It holds a plastic air tube in a push-in fitting: the tube slides in by hand and must not come out until released. Heights are from the edge that supports it.
- Tube: 6 mm outside, ±0.1. Air pushes it out with 28 N in service and 42 N at proof.
- Support: a sharp circular edge of 9.6 mm diameter, inside a 9.8 bore. Above it, at 0.3, lies a flat ring with an 8.5 hole.
- Room below: from the edge the support falls inward at 20° to 8.5 diameter, then a hollow narrows from 8.5 to 7.4, 2.5 deep in all.
- Release: a sleeve of 6.7 diameter with two slits 1.1 wide moves down 0.6 and must free the tube with light finger force. It can stand at any angle.
- Moist air.
- 100,000 a year.

The part must be a spring, a set of cutting edges and cheap, so it is stamped from 0.18 mm hard 301 strip in a progressive die: pierced, bent and blanked.

Six teeth slope down at 55° to a circle of 5.7 mm. A 6 mm tube spreads them by 0.15 a side, and even 5.9 still spreads them. A pull turns the teeth toward flat, which drives their edges into the tube. At proof each holds 42/6 = 7 N. The grip has to be proved by pull tests.

The spring is the rim, not the tooth. It is 9.7 outside and 8.8 inside, so only 0.45 wide, and it rolls about its supporting edge. That keeps the insertion and release forces low.

The teeth are 1.3 wide, wider than the sleeve's slits, so none can drop into a slit and stay shut. Their bends have a 0.75 radius.

The part in CadQuery (millimetres):

```python
"""Gripper. A flat spring rim with teeth that point down the socket; a pull on the tube turns their edges into it."""

import math
import cadquery as cq

GRIPPER_T = 0.18
GRIPPER_D = 9.7
GRIPPER_HOLE = 8.8
GRIPPER_ROOT_D = 8.2
GRIPPER_BITE_D = 5.7
TEETH, TOOTH_ANGLE, TOOTH_R = 6, 55, 0.75
TOOTH_W, TOOTH_FILLET = 1.3, 0.2  # wider than the release sleeve's slits, so that every tooth is pushed off the tube
TOOTH_SIN, TOOTH_COS = math.sin(math.radians(TOOTH_ANGLE)), math.cos(math.radians(TOOTH_ANGLE))
TOOTH_KNEE = (GRIPPER_ROOT_D / 2 - (TOOTH_R + GRIPPER_T) * TOOTH_SIN, (TOOTH_R + GRIPPER_T) * TOOTH_COS - TOOTH_R)  # where the upper face leaves the bend
TOOTH_LENGTH = (TOOTH_KNEE[0] - GRIPPER_BITE_D / 2) / TOOTH_COS


def gripper_flat(tip):
    """The rim and its teeth before they are bent, as far in as the radius tip."""
    ring = cq.Workplane("XY").circle(GRIPPER_D / 2).circle(GRIPPER_HOLE / 2).extrude(GRIPPER_T)
    teeth = (
        cq.Workplane("XY")
        .polarArray(GRIPPER_HOLE / 2, 0, 360, TEETH)
        .rect(GRIPPER_HOLE - 2 * tip, TOOTH_W)
        .extrude(GRIPPER_T)
    )
    return (
        ring.union(teeth)
        .edges("|Z")
        .filter(lambda e: math.isclose(math.hypot(e.Center().x, e.Center().y), GRIPPER_HOLE / 2, abs_tol=1e-4))
        .fillet(TOOTH_FILLET)
    )


def bend_point(radius, angle):
    """The point of the bend at this radius, the angle counted from the rim."""
    a = math.radians(angle)
    return (GRIPPER_ROOT_D / 2 - radius * math.sin(a), radius * math.cos(a) - TOOTH_R)


rim = gripper_flat(GRIPPER_ROOT_D / 2)
tooth = (
    cq.Workplane("XZ")
    .moveTo(GRIPPER_ROOT_D / 2, GRIPPER_T)
    .threePointArc(bend_point(TOOTH_R + GRIPPER_T, TOOTH_ANGLE / 2), TOOTH_KNEE)
    .polarLine(TOOTH_LENGTH, 180 + TOOTH_ANGLE)
    .polarLine(GRIPPER_T, TOOTH_ANGLE - 90)
    .lineTo(*bend_point(TOOTH_R, TOOTH_ANGLE))
    .threePointArc(bend_point(TOOTH_R, TOOTH_ANGLE / 2), (GRIPPER_ROOT_D / 2, 0))
    .close()
    .extrude(TOOTH_W / 2, both=True)
)
gripper = rim
for i in range(TEETH):
    gripper = gripper.union(tooth.rotate((0, 0, 0), (0, 0, 1), i * 360 / TEETH))

result = gripper
```
